A slanting spar at the bow of an outdoor model ship, one for each of 20 ships a year. Distances are along the spar from its heel.

- The heel is held in a slot of the keel plate over the first 34 mm.
- The spar leaves the forecastle through a wall at 62 mm. Slot and hole are cut to suit it.
- A yard of 5 mm diameter crosses it level, athwartships, at 208 mm and must be held there.
- Stays of 2 mm wire are soldered to it at 388 mm.

A storm presses on it from the side with 1,500 Pa. It should look gold, and read as a stout spar from the street.

Wind hardly decides this piece. On a 10 mm rod the 340 mm outside the wall catches 5 N and bends it with 0.87 Nm. The stress is about 9 MPa at the wall, and about 10 MPa at the yard's hole; the stays' pull comes on top and is to be tested. The diameter is therefore chosen for the eye and for the hole: a 5.1 mm bore through 10 mm leaves 2.45 mm on each side.

The yard passes through the spar and is soldered, which saves a separate fitting. Brass rod is sawn to 402 mm, so 14 mm remains beyond the stays for wrapping and solder, and then cross-drilled. Brass takes solder and gilding well. There is no taper, so the rod stays as it comes from stock.

The model, in FreeCAD:

```python
"""Bowsprit."""

import FreeCAD as App
import Part
from FreeCAD import Vector

FIT = 0.1
BOWSPRIT = ((446, 389), 58, 402, 10)
SPRIT_YARD = (5, 250, 208)
d = BOWSPRIT[3]
length = BOWSPRIT[2]
holes = [SPRIT_YARD[::2]]

result = Part.makeCylinder(d / 2, length)
for size, height in holes:
    result = result.cut(
        Part.makeCylinder((size + FIT) / 2, 2 * d, Vector(0, -d, height), Vector(0, 1, 0))
    )

Part.show(result)
```
